Closing the mouth of a lined stator slot, this strip keeps the wires in and insulates them from the tooth tips. All radii are from the motor's axis. The tips leave a 2.2 mm gap at radius 26.2 mm, where the slot's liner also ends. The liner's inner faces open outward at 10° to each side and stand 4.5 mm apart at radius 28 mm. The rotor turns at radius 24.5 mm. Wire and steel need at least 3.5 mm between them along any joint. The core is 70 mm long, and the nearest coil end crosses 3.5 mm beyond it. The strip is drawn in lengthwise together with the coil and runs near 111 °C. There are 18 slots in a motor, so 54,000 pieces a year.

A flat strip would leave a short path round each edge from wire to tooth. I form a U instead, whose legs lap inside the liner. They end at radius 30.3 mm and the liner ends at 26.2 mm, so a leak must creep 4.1 mm along the flank between them.

The material is PET, die cut and formed hot over a mandrel. It is 0.35 mm thick to stay stiff while it is drawn in along the slot. The length of 76.4 mm puts 3.2 mm outside the core at each end, 0.3 mm short of the nearest coil end. Round the strip's end, from wire to core, a leak must creep 3.2 + 0.35 = 3.55 mm, 0.05 mm more than needed. With 3 mm outside, it would creep only 3 + 0.35 = 3.35 mm, 0.15 mm less than needed. A longer strip would run into the coil's own wires, which begin to spread over its legs 3.2 mm beyond the core.

The closed side is a round of about 2.3 mm radius. It rests on the corners of both tooth tips and bulges only 0.3 mm into the mouth, to radius 25.9 mm. That leaves more than 1.4 mm to the rotor.

The model, in CadQuery:

```python
"""Slot wedge."""

from math import cos, radians, sin
import cadquery as cq

SHEET_T, SHEETS = 0.5, 140
STACK_L = SHEETS * SHEET_T
SLOTS = 18
SLOT_R = 3.6
SLOT_CENTRE = 34.4
SLOT_PITCH = 360 / SLOTS
LINER_T, LINER_OUT = 0.25, 3
WEDGE_T, WEDGE_CENTRE, WEDGE_LAP = 0.35, 28.2, 2.5  # a U whose legs lap inside the liner's: 4 of creepage from wire to tooth
WEDGE_OUT = 3.2  # up to where the coil's wires spread; with the thickness, 3.55 of creepage round the end
WEDGE_R = SLOT_R - LINER_T - (SLOT_CENTRE - WEDGE_CENTRE) * sin(radians(SLOT_PITCH / 2))


def slot_neck(inset, lap):
    """The round that closes a lined slot at its mouth, and a length lap of the flanks."""
    r, half = WEDGE_R - inset, radians(SLOT_PITCH / 2)
    x, y = WEDGE_CENTRE - r * sin(half), r * cos(half)
    end_x, end_y = x + lap * cos(half), y + lap * sin(half)
    return (
        cq.Workplane("XY", origin=(0, 0, LINER_OUT - WEDGE_OUT))  # z = 0 is the liner's end
        .moveTo(x, y)
        .lineTo(end_x, end_y)
        .lineTo(end_x, -end_y)
        .lineTo(x, -y)
        .threePointArc((WEDGE_CENTRE - r, 0), (x, y))
        .close()
    )


wedge_l = STACK_L + 2 * WEDGE_OUT
wedge = slot_neck(0, WEDGE_LAP).extrude(wedge_l)
result = wedge.cut(slot_neck(WEDGE_T, WEDGE_LAP + 1).extrude(wedge_l))
```
